A small brake receptacle has to go on a housing turret whose screws are too far apart for it. Bridge the two.

Measure from the receptacle's axis and the turret's top. The turret has M3 threads in a 32 mm square, and an O-ring of 22 mm outside diameter and 2 mm cord in a recess round the lead hole. You may cover 44 mm square. The receptacle has a 25.4 mm square flange with corners rounded to 3.6 mm, 2.4 thick, with holes for M3 in an 18.26 mm square, and a barrel of 15.9 mm that reaches 12 mm down with its solder cups. A flat gasket, 0.8 mm when clamped, goes under it. Its M3 x 8 screws have 0.8 mm lock washers and are tightened to 0.5 N m; the washers on the turret's screws are 6.2 mm across.

No water may get in at 1 m depth. We build 3,000 motors a year, one in each.

Thread length sets the thickness. Of an 8 mm screw, 4 mm is left below washer, flange and gasket, so a 5 mm plate takes all of it and the tip stays inside. In mild steel, 4 mm of M3 is ample for 0.5 N m.

The plate is a 41.5 mm square with 4 mm corners, laser-cut, then drilled and tapped; a flat piece at this volume needs no die. The bore is 17 mm, which passes the barrel and leaves a flat land for the O-ring.

The four tapped holes go right through, so they must not open inside the seal. They lie 12.9 mm from the axis and their inner edges 11.4 mm, just outside the O-ring's 11 mm. Water that creeps down a thread stays outside.

The outer holes are 3.4 mm, on the turret's 32 mm square. Their washers clear the receptacle's flange by about 3 mm, so either set of screws can be turned alone.

The part in CadQuery (millimetres):

```python
"""Adapter plate. Carries the brake's receptacle on the turret."""

import cadquery as cq

CLEARANCE = {3: 3.4, 4: 4.5, 5: 5.5, 6: 6.6, 10: 11.0}
ADAPTER = 41.5
ADAPTER_T = 5
ADAPTER_R = 4
ADAPTER_BORE = 17
ADAPTER_PITCH = 32
BRAKE = dict(z=-232, side=25.4, t=2.4, pitch=18.26, screw=3, shell=15.9, high=14.3, tpi=24, rear=15.9)  # 10SL-3P


def corners(pitch):
    return [(sx * pitch / 2, sy * pitch / 2) for sx, sy in ((1, 1), (-1, 1), (-1, -1), (1, -1))]


plate = (
    cq.Workplane("XY")
    .rect(ADAPTER, ADAPTER)
    .extrude(ADAPTER_T)
    .edges("|Z")
    .fillet(ADAPTER_R)
    .faces(">Z")
    .workplane(origin=(0, 0, ADAPTER_T))
    .hole(ADAPTER_BORE)
    .pushPoints(corners(ADAPTER_PITCH))
    .hole(CLEARANCE[3])
    .faces(">Z")
    .workplane(origin=(0, 0, ADAPTER_T))
    .pushPoints(corners(BRAKE["pitch"]))
    .hole(BRAKE["screw"])
)

result = plate
```
